A suction bar under a panel gripper moves up and down by 40 mm, guided by two upright pins; this is one of them. Heights are from the bar's top face, with the bar at its lowest. A rubber mount 30 mm in diameter stands there, 20 high, with an M8 stud 10 mm long on top to hold the pin. Above it are two fixed bronze bushes of 16 mm bore, chamfered by 0.4 mm at both ends: the lower one's flange, 28 mm across, faces down at 77 mm, and the upper one ends at 133 mm. A bracket that rises with the bar passes over the pin at 150 mm, and a spring of 33 mm inside diameter surrounds it. The pin must also end the upward stroke, against 343 N from an air cylinder. Expect wood dust; 240 a year.

The stroke fixes the lower end. A collar of 20 mm diameter and 17 mm length starts on the mount at 20 mm and ends at 37, so it meets the bush's flange after exactly 40 mm. The bush's chamfer opens its bore to 16.8 mm there, so a ring of 92 mm² carries 343 N at 3.7 N/mm².

Above the collar the pin is 15.95 mm in diameter, which leaves 0.05 mm of play in the bushes. It is 128 mm long and ends at 148 mm, 2 mm under the bracket and always through both bushes. The top is chamfered by 1 mm to enter them.

I turn it from 303 stainless bar, which cuts freely and needs no coating that would alter the fit. The lower end has a blind M8 thread for the stud. A 5 mm cross hole near the top takes a bar for tightening; it sits just above the upper bush and never runs inside it.

The model, in FreeCAD:

```python
"""Hanger rod: the guide pin. z = 0 is its lower end, 20 above the bar's top face; the hanger is the bracket over it."""

import FreeCAD as App
import Part
from FreeCAD import Vector

UP = Vector(0, 0, 1)
LEFT = Vector(-1, 0, 0)
PITCH = {4: 0.7, 5: 0.8, 6: 1, 8: 1.25, 10: 1.5, 12: 1.75, 16: 2}
RUNNING_PLAY = 0.05
RAM_Z = 1690
SHOE = Vector(340, 180, 10)
SPINE_TOP = RAM_Z - SHOE.z
ROD_D = 16 - RUNNING_PLAY
ROD_COLLAR = 20
STROKE = 40
TOMMY = 5
GUIDE_BLOCK = Vector(44, 90, 50)
BUSH = (16, 22, 16, 28, 3)
MOUNT_H = 20
MOUNT_STUD = 10
BAR_TOP = 1550
HANGER_H = 155
HANGER_T = 5
ROD_L = HANGER_H - HANGER_T - MOUNT_H - 2  # ends clear of the hanger
SPRING_L = SPINE_TOP - GUIDE_BLOCK.z - BAR_TOP
COLLAR_L = SPRING_L - BUSH[4] - STROKE - MOUNT_H


def drilled(point, d, depth, way):
    return Part.makeCylinder(d / 2, depth, point, way)


def tapped(point, d, depth, way):
    pitch = PITCH[d]
    thread = Part.makeCylinder(d / 2, depth, point, way)
    core = Part.makeCylinder((d - pitch) / 2, depth + 3 * pitch, point, way)
    return thread.fuse(core)


def turn(profile):
    """Revolves (diameter, z) points about z."""
    points = [Vector(d / 2, 0, z) for d, z in profile]
    section = Part.Face(Part.makePolygon(points + points[:1]))
    return section.revolve(Vector(0, 0, 0), UP, 360)


rod = turn([(0, 0), (ROD_COLLAR, 0), (ROD_COLLAR, COLLAR_L), (ROD_D, COLLAR_L), (ROD_D, ROD_L - 1), (ROD_D - 2, ROD_L), (0, ROD_L)])
rod = rod.cut(tapped(Vector(0, 0, 0), 8, MOUNT_STUD + 3, UP))
rod = rod.cut(drilled(Vector(ROD_D, 0, ROD_L - 10), TOMMY, 2 * ROD_D, LEFT))

result = rod
Part.show(result)
```
